- Drives the turning column of a pallet robot by rolling round a fixed ring gear; six turns of this wheel make one of the column.
- Ring: 114 teeth, module 3, 20° pressure angle. Centre distance 199.5.
- Datum: the gearbox's flange face, shaft pointing down.
- Shaft: 25 diameter down to 50, after a 35 shoulder that ends at 6. Key 8 wide, 3 high over the shaft, from 10 to 46.
- The ring's teeth lie from 26 to 59 below the datum; a steel deck lies at 61.
- Down to 23 the wheel stands in a 110 bore.
- Torque at the column: 430 Nm rated, 1,100 Nm at peak, both ways, with frequent reversals.
- Greased, with no cover of its own; some coolant mist gets here. 25 a year.

Ratio and centre distance fix 19 teeth of module 3, a 57 mm pitch circle. That is enough teeth to avoid undercut at 20°.

At peak the tooth force is 1,100 / 0.171 = 6.4 kN. The face is 36 mm wide and meets the ring over 32 mm, so the tooth root sees about 6,430 / (32 × 3 × 0.31) = 215 MPa, and it reverses. I take 42CrMo4 with induction-hardened teeth, which also resist wear from short back-and-forth moves.

The wheel is turned, hobbed and broached. Its hub, 44 × 16 mm, goes on first and rests on the shaft's shoulder, which puts the teeth from 22 to 58 below the flange, 3 mm above the deck. The hub is smaller than the 49.5 mm root circle, so the hob runs out freely.

The 25 mm bore is ground after hardening. Between keyway and tooth root over 8 mm of steel remain. The key drives, and an M6 set screw in the hub, opposite the key, stops the wheel from sliding down.

The model, in build123d:

```python
"""Turn pinion. z = 0 is the hub's end on the shaft's shoulder, 6 below the gearbox's flange face; z points down, as the shaft does."""

import math
from build123d import *

UP = (0, 0, 1)
DOWN = (0, 0, -1)
LEFT = (-1, 0, 0)
RIGHT = (1, 0, 0)
BACK = (0, 1, 0)
CENTRE = [(0, 0)]


def polar(r, angle, at=(0, 0)):
    return at[0] + r * math.cos(math.radians(angle)), at[1] + r * math.sin(math.radians(angle))


KEY = {11: (4, 1.5), 14: (5, 2), 19: (6, 2.5), 24: (8, 3), 25: (8, 3), 28: (8, 3)}  # DIN 6885: width, height over the shaft
LEAD_IN = 0.5
KEY_PLAY = 0.3
BACKLASH = 0.1
GEARBOX_SHAFT = 25
PINION_HUB = 16
PINION_HUB_D = 44
TURN_FACE = 36
RING_MODULE = 3
TURN_TEETH = 19
CUT = Mode.SUBTRACT
HANG = (Align.CENTER, Align.CENTER, Align.MAX)


def spots(way, level, points=CENTRE):
    """Places on a face that looks that way at that level; the points give the other two coordinates in the order x, y, z."""
    k = [abs(v) for v in way].index(1)
    return [Plane((*p[:k], level, *p[k:]), x_dir=RIGHT if k else BACK, z_dir=way).location for p in points]


def block(xs, ys, zs, mode=Mode.ADD):
    with Locations((sum(xs) / 2, sum(ys) / 2, sum(zs) / 2)):
        Box(*(abs(b - a) for a, b in (xs, ys, zs)), mode=mode)


def holes(where, d, depth):
    with Locations(*where):
        Cylinder(d / 2, depth, align=HANG, mode=CUT)


def lead_in(where, d):
    with Locations(*where):
        Cone(d / 2, d / 2 + LEAD_IN, LEAD_IN, align=HANG, mode=CUT)


def turned(start, steps, edge=0, mode=Mode.ADD):
    """A shaft along z from start; each step is a diameter and where it ends. Its outer edges are broken by edge."""
    points, sizes = [(0, start)], [0, *(d for d, _ in steps), 0]
    for k, (d, end) in enumerate(steps):
        first, last = (edge * (d - sizes[n] > 2 * edge) for n in (k, k + 2))
        points += [(d / 2 - first, start), (d / 2, start + first), (d / 2, end - last), (d / 2 - last, end)]
        start = end
    with BuildSketch(Plane.XZ) as half:
        Polygon(*dict.fromkeys([*points, (0, start)]), align=None)
    revolve(half.sketch, Axis.Z, mode=mode)


def keyed_bore(d, zs):
    holes(spots(UP, zs[1]), d, zs[1] - zs[0])
    block((0, d / 2 + KEY[d][1] + KEY_PLAY), (-KEY[d][0] / 2, KEY[d][0] / 2), zs, CUT)


def gear(module, teeth, z, width):
    """Involute spur teeth of 20 degrees about z, the first on +x."""
    r = module * teeth / 2
    base, root, tip = r * math.cos(math.radians(20)), r - 1.25 * module, r + module
    unwound = lambda at: math.tan(a := math.acos(min(base / at, 1))) - a
    half = lambda at: math.degrees((math.pi * module / 2 - BACKLASH) / (2 * r) + unwound(r) - unwound(at))
    radii = [max(base, root - 0.1) + (tip - max(base, root - 0.1)) * share for share in (0, 0.1, 0.3, 0.6, 1)]
    lower, upper = ([polar(at, side * half(at)) for at in [root - 1, *radii]] for side in (-1, 1))
    with BuildSketch() as tooth:
        with BuildLine():
            Polyline(upper[1], upper[0], lower[0], lower[1])
            Spline(*lower[1:])
            ThreePointArc(lower[-1], (tip, 0), upper[-1])
            Spline(*upper[:0:-1])
        make_face()
    with BuildSketch(Plane.XY.offset(z)) as sketch:
        Circle(root)
        with PolarLocations(0, teeth):
            add(tooth.sketch)
    extrude(sketch.sketch, width, dir=UP)


module = RING_MODULE
teeth = TURN_TEETH
width = TURN_FACE

with BuildPart() as part:
    turned(0, [(PINION_HUB_D, PINION_HUB)])
    gear(module, teeth, PINION_HUB, width)
    keyed_bore(GEARBOX_SHAFT, (0, PINION_HUB + width))
    lead_in(spots(DOWN, 0), GEARBOX_SHAFT)
    holes(spots(LEFT, -PINION_HUB_D / 2, [(0, PINION_HUB / 2)]), 6, PINION_HUB_D / 2)

result = part.part
```
